Design the housing that holds a motor controller on the side of a spraying drone's 50 mm arm tube, sealed to IP65 in 45 °C air and unable to feed a fire; 8,000 a year. From the tube's axis and the case's mid-length, four M4 screws pass 23 mm inboard and 57 mm outboard, 33 mm either side, from straps whose ears lie 2 mm beyond the axis into a 150 x 82 mm heat sink whose face stands 61.35 mm out, over a 2 mm gasket squeezed to 1.35 mm. The 140 x 72 mm board, cut back to 53 mm wide beside the M4 screws, rests 55.15 mm out on six 2.9 mm screws (2 inboard and 36 outboard at ±25, 64 inboard at ±30); leads enter by a 22 mm hole in the tube 51 mm inboard, and grommets need holes of 16 mm there, 20 mm in the outboard end 40 mm out, and 10 mm in the inboard end 43 mm out.

I make it a tray that opens away from the tube, so that the board drops in and the heat sink is its lid. It is moulded in flame-retardant glass-filled nylon, with 2.5 mm walls and 1° draft. The two end ports need slides.

Two 3.6 mm ribs are cut to the tube's curve and seat the case. The bosses round the screws stop 2 mm short of the tube's axis, which leaves 4 mm to the strap's ears, so the screws clamp the tube and not plastic on plastic.

The same screws pull the heat sink down. Eight posts beside them stand up to 61.35 mm and stop it there, so the gasket's squeeze doesn't depend on the fitter's hand. Small ribs carry the posts' force into the bosses.

A 21.8 mm spigot enters the tube's hole. It locates the case and keeps the leads off the hole's edge.

The case breathes through a 5 mm hole in the floor, 17 mm outboard of mid-length and 30 mm to one side, with a 14 mm vent membrane stuck over it on the tube's side. Without a vent, when the air in the case cools from 80 to 20 °C under a hose, its pressure falls by a sixth, or 17 kPa, which can draw water in past the foam and the grommets. This hole needs no slide.

The model, in FreeCAD:

```python
"""Controller case. A tray that sits on the tube by two saddle ribs; its spigot enters the tube and brings the leads in.

x runs outboard from the motor's axis, so the case's mid-length lies at x = -137; z runs from the tube's axis out to the heat sink.
"""

import math
import FreeCAD as App
import Part
from FreeCAD import Vector

DRAFT = 1  # mouldings
SKIN = 2.5  # wall of covers and cases
COVE, ROOT = 1.5, 1  # radii in the inside corners of mouldings and at the roots of their ribs and bosses
CLEAR = {3: 3.4, 4: 4.5, 5: 5.5, 6: 6.6}
PILOT = {2.9: 2.3, 3.5: 2.8, 4.2: 3.3}  # for thread-forming screws
FOAM_GAP = 1.35
TUBE_D = 50
ESC_X, ESC_L, ESC_W, ESC_RIM = -137, 150, 82, 60
STRAP_X = (-160, -80)
STRAP_Y = 33
STRAP_GAP = 2
ESC_INLET_X, ESC_INLET_D, INLET_HOLE, PHASE_Z, PHASE_HOLE, AUX_Z, AUX_HOLE = -188, 22, 16, 40, 20, 43, 10
SINK_STEP = 3
PAD_GAP = 1.2
ESC_T = 2
ESC_BOARD_SCREWS = [(x, y) for x in (-2, 36) for y in (-25, 25)] + [(-64, -30), (-64, 30)]
BREATHER_HOLE, ESC_BREATHER = 5, (ESC_X + 17, 30)  # under a 14 mm membrane on the tube's side, which lets the pressure in and keeps water out
X = Vector(1, 0, 0)
Y = Vector(0, 1, 0)
Z = Vector(0, 0, 1)


def tan(degrees):
    return math.tan(math.radians(degrees))


SINK_Z = ESC_RIM + FOAM_GAP
ESC_BOARD_Z = SINK_Z - SINK_STEP - PAD_GAP  # its solder side, which faces the open top of the case


def outline(plan, z):
    """A wire at z around a plan (width, height, corner radius, x, y)."""
    w, h, r, x, y = plan
    u, v = w / 2 - r, h / 2 - r
    quarters = ((1, 1, 0), (-1, 1, 90), (-1, -1, 180), (1, -1, 270))
    if not r:
        corners = [Vector(x + i * u, y + j * v, z) for i, j, _ in quarters]
        return Part.makePolygon(corners + corners[:1])
    arcs = [Part.makeCircle(r, Vector(x + i * u, y + j * v, z), Z, a, a + 90) for i, j, a in quarters]
    edges = []
    for k, arc in enumerate(arcs):
        edges += [Part.makeLine(arcs[k - 1].Vertexes[-1].Point, arc.Vertexes[0].Point), arc]
    return Part.Wire(edges)


def oblong(w, h, r=0, x=0, y=0):
    return (w, h, r, x, y)


def inset(plan, wall):
    """The same outline, one wall further in."""
    w, h, r, x, y = plan
    return (w - 2 * wall, h - 2 * wall, r and max(r - wall, 0.5), x, y)


def slab(plan, z0, z1, draft):
    """An outline at z0, drawn up or down to z1; it narrows by the draft on its way."""
    end = inset(plan, abs(z1 - z0) * tan(draft))
    return Part.makeLoft([outline(plan, z0), outline(end, z1)], True, True)


def spun(profile):
    """A profile of (r, z) revolved about z."""
    points = [Vector(r, 0, z) for r, z in profile]
    return Part.Face(Part.makePolygon(points + points[:1])).revolve(Vector(0, 0, 0), Z, 360)


def peg(d, z0, z1, draft=0):
    """A round boss or hole, d across at z0; it narrows by the draft toward z1, or widens if that is negative."""
    return spun([(0, z0), (d / 2, z0), (d / 2 - abs(z1 - z0) * tan(draft), z1), (0, z1)])


def rooted(d, z0, z1, draft):
    """A boss that stands on a wall at z0, with a fillet at its root."""
    foot, sunk = d / 2 + 1.2 * ROOT, z0 - math.copysign(ROOT, z1 - z0)
    boss = spun([(0, sunk), (foot, sunk), (foot, z0), (d / 2, z0), (d / 2 - abs(z1 - z0) * tan(draft), z1), (0, z1)])
    return boss.makeFillet(ROOT, [e for e in boss.Edges if abs(e.Length - math.pi * d) < 0.001])


def dished(room):
    """The room inside a tray, rounded where the walls meet its floor."""
    bottom = min(room.Faces, key=lambda f: f.CenterOfMass.z)
    return room.makeFillet(COVE, bottom.Edges)


def at_each(spots, shape):
    return [shape.translated(Vector(*spot)) for spot in spots]


def port_hole(port, d, way):
    """A grommet's hole, as a slide that draws this way leaves it."""
    return Part.makeCylinder(d / 2, SKIN + 1.5 + 120, port - way * (SKIN + 1.5), way)


def tube_room():
    return peg(TUBE_D, -300, 300).rotated(Vector(0, 0, 0), Y, 90)


def esc_end(s, y, z):
    """A point on the drafted end wall of the case."""
    return Vector(ESC_X + s * (ESC_L / 2 - (ESC_RIM - z) * tan(DRAFT)), y, z)


STRAP_SCREWS = [(0, -STRAP_Y), (0, STRAP_Y)]
ESC_PLAN = oblong(ESC_L, ESC_W, 5, ESC_X)
ESC_GASKET_HOLE = 4.8
ESC_SCREWS = [(x, y) for x in STRAP_X for _, y in STRAP_SCREWS]
ESC_STOPS = [(x + s * 8, y) for x, y in ESC_SCREWS for s in (-1, 1)]  # posts that the heat sink is screwed down on
PHASE_PORT, AUX_PORT, INLET_PORT = esc_end(1, 0, PHASE_Z), esc_end(-1, 0, AUX_Z), Vector(ESC_INLET_X, 0, TUBE_D / 2 + 0.5 + SKIN)

floor, inside = TUBE_D / 2, INLET_PORT.z

# tray and saddle ribs, with fillets where the ribs meet the tray
ribs = [slab(oblong(3.6, 2 * STRAP_Y, 0, x), floor + 1, STRAP_GAP + 2, DRAFT) for x in STRAP_X]
case = slab(ESC_PLAN, ESC_RIM, floor + 0.5, DRAFT).fuse(ribs).removeSplitter()
roots = [
    e for e in case.Edges
    if abs(e.CenterOfMass.z - floor - 0.5) < 0.01
    and abs(e.CenterOfMass.y) < STRAP_Y + 1
    and any(abs(e.CenterOfMass.x - x) < 3 for x in STRAP_X)
]
case = case.makeFillet(ROOT, roots)
case = case.cut([tube_room(), dished(slab(inset(ESC_PLAN, SKIN), ESC_RIM, inside, DRAFT))])

# screw bosses, spigot and posts
case = case.fuse(
    at_each(ESC_SCREWS, rooted(11.4, inside, ESC_RIM, 0.6))
    + at_each(ESC_SCREWS, rooted(11.4, floor + 0.5, STRAP_GAP, DRAFT))
).removeSplitter()
case = case.fuse(
    [slab(oblong(8.4, 3.4, 0, x, math.copysign(STRAP_Y + 4.6, y)), floor + 2, ESC_RIM, 0.6) for x, y in ESC_SCREWS]
).removeSplitter()
case = case.fuse(peg(ESC_INLET_D - 0.2, floor + 1, floor - 4, DRAFT).translated(Vector(ESC_INLET_X, 0, 0))).removeSplitter()
case = case.fuse(
    at_each(ESC_STOPS, peg(ESC_GASKET_HOLE - 0.2, SINK_Z, floor + 2, -0.6))
    + at_each(ESC_SCREWS, slab(oblong(16, 3), floor + 2, ESC_RIM, 0.6))
).removeSplitter()
post = Vector(ESC_X, 0, ESC_BOARD_Z - ESC_T)
board_post = peg(6, 0, floor + 2 - post.z, -0.6).cut(peg(PILOT[2.9], 0, -9)).translated(post)
case = case.fuse(at_each(ESC_BOARD_SCREWS, board_post)).removeSplitter()

# holes
case = case.cut([
    peg(INLET_HOLE, 1, -SKIN).translated(INLET_PORT),
    peg(INLET_HOLE + 2.3, -SKIN, -8, -DRAFT).translated(INLET_PORT),
])
screw_hole = peg(CLEAR[4], floor + 2, ESC_RIM, -0.6).fuse(peg(CLEAR[4], floor + 2, 0, -0.6))
case = case.cut(at_each(ESC_SCREWS, screw_hole))
case = case.cut([port_hole(PHASE_PORT, PHASE_HOLE, X), port_hole(AUX_PORT, AUX_HOLE, X * -1)])
case = case.cut(peg(BREATHER_HOLE, floor, inside + 1).translated(Vector(*ESC_BREATHER)))

result = case.removeSplitter()
Part.show(result)
```
